- This disc shuts a vacuum valve: it carries the seat seal and is moved by a stem.
- Datum: the seat plane, with the valve shut.
- Seat: flat stainless ring, 35.4 to 50 mm across, round a 34.8 mm port.
- At least 200 N presses the disc on the seat, with 1 bar of pressure difference either way. Metal contact must limit the seal's squeeze.
- Stem: M6 stud 9 mm long, its shoulder at +16 mm.
- Bellows, 34 mm outside and 22 mm inside, welded on at +11 mm. Vacuum outside it, air inside.
- For service the disc passes a 48.5 mm throat.
- The seal must not be pulled out on opening, nor trap gas.
- Travel 15 mm; bakes at 150 °C.
- 1,500 a year.

The throat sets the size: 47.5 mm leaves 0.5 mm all round, and a 2 mm bevel on the upper edge leads the disc through. It is turned from 304 for the bellows weld.

A dovetail holds the seal, since a plain groove could let it go on opening. The mouth is 3.18 mm wide for a 3.53 mm cord and its lips are rounded to 0.25 mm. At 2.82 mm deep it gives 20% squeeze when the faces touch. A 60 Shore FKM ring should need about 185 N for that, to be tested.

The dovetail cutter enters through a 6.3 mm hole. This hole vents the groove's inner side to the port, and a slot 0.6 mm deep vents the outer side at the rim.

Above, a lip 0.4 mm thick is thin enough to weld to the bellows foil, and a 21.9 mm step centres it. The M6 hole sits in a 15 mm boss inside the bellows. It is blind, so its thread never meets vacuum.

CAD program (FreeCAD, mm):

```python
"""Poppet. A dovetail traps the seat ring; the cutter's drop hole vents its inner side to the port, and a slot its outer side to the body."""

from math import radians, tan
import FreeCAD as App
import Part
from FreeCAD import Vector

EDGE = 0.3  # broken edges
PLAY = 0.1  # off each centring spigot
POPPET_D, POPPET_DISC, POPPET_BEVEL, POPPET_H, BOSS_D, BOSS_TOP = 47.5, 6, 2, 11, 15, 16
DOVETAIL_MOUTH, DOVETAIL_H, MOUTH_R = 3.18, 2.82, 0.25  # opening, depth and lips of the standard groove for a 3.53 cord
DOVETAIL_W, DOVETAIL_ANGLE, DROP_D, SLOT_H = 6, 60, 6.3, 0.6
BELLOWS_D, BELLOWS_BORE, LIP_H, LIP_ROOT_D, STEP_H = 34, 22, 0.4, 30, 0.6  # a step at each end centres it
M6 = 6
M6_CORE = 5
POPPET_TAPPED = 10.5
POPPET_DRILLED = 12.2
SEAT_RING = (36.09, 3.53)
SEAL_D = sum(SEAT_RING)
STEP_D = BELLOWS_BORE - PLAY


def half_section(*corners):
    """The half section of a round piece, from corners given as (diameter, z)."""
    points = [Vector(0, d / 2, z) for d, z in corners]
    return Part.Face(Part.makePolygon(points + points[:1]))


def turned(*corners):
    """The round piece with this half section."""
    return half_section(*corners).revolve(Vector(0, 0, 0), Vector(0, 0, 1), 360)


def drilling(d, depth):
    """What a 118 degree drill takes out, down from z = 0."""
    return turned((0, 0), (d, 0), (d, -depth), (0, -depth - 0.3 * d))


lip = DOVETAIL_H - (DOVETAIL_W - DOVETAIL_MOUTH) / 2 * tan(radians(DOVETAIL_ANGLE))
flank = [(DOVETAIL_MOUTH, 0), (DOVETAIL_MOUTH, lip), (DOVETAIL_W, DOVETAIL_H)]

poppet = turned(
    (0, 0),
    (POPPET_D - 2 * EDGE, 0),
    (POPPET_D, EDGE),
    (POPPET_D, POPPET_DISC - POPPET_BEVEL),
    (POPPET_D - 2 * POPPET_BEVEL, POPPET_DISC),
    (LIP_ROOT_D, POPPET_DISC),
    (LIP_ROOT_D, POPPET_H - LIP_H),
    (BELLOWS_D, POPPET_H - LIP_H),
    (BELLOWS_D, POPPET_H),
    (STEP_D, POPPET_H),
    (STEP_D, POPPET_H + STEP_H),
    (BOSS_D, POPPET_H + STEP_H),
    (BOSS_D, BOSS_TOP),
    (0, BOSS_TOP),
)

core = drilling(M6_CORE, POPPET_DRILLED).translated(Vector(0, 0, BOSS_TOP))
poppet = poppet.cut(core)
poppet = poppet.cut(Part.makeCylinder(M6 / 2, POPPET_TAPPED, Vector(0, 0, BOSS_TOP - POPPET_TAPPED)))

groove = turned(*[(SEAL_D + side * w, z) for side in (1, -1) for w, z in flank[::side]])
poppet = poppet.cut(groove)
drop = Part.makeCylinder(DROP_D / 2, DOVETAIL_H, Vector(0, SEAL_D / 2, 0))
poppet = poppet.cut(drop).removeSplitter()

# the mouth of the groove and of its drop hole, without the rim of the disc
mouth = [
    e for e in poppet.Edges
    if abs(e.CenterOfMass.z) < 0.001 and e.Curve.Radius < POPPET_D / 2 - EDGE - 0.001
]
poppet = poppet.makeFillet(MOUTH_R, mouth)

slot = Part.makeBox(DOVETAIL_MOUTH, DROP_D, SLOT_H, Vector(-DOVETAIL_MOUTH / 2, POPPET_D / 2 - DROP_D / 2, 0))
poppet = poppet.cut(slot)

result = poppet
Part.show(result)
```
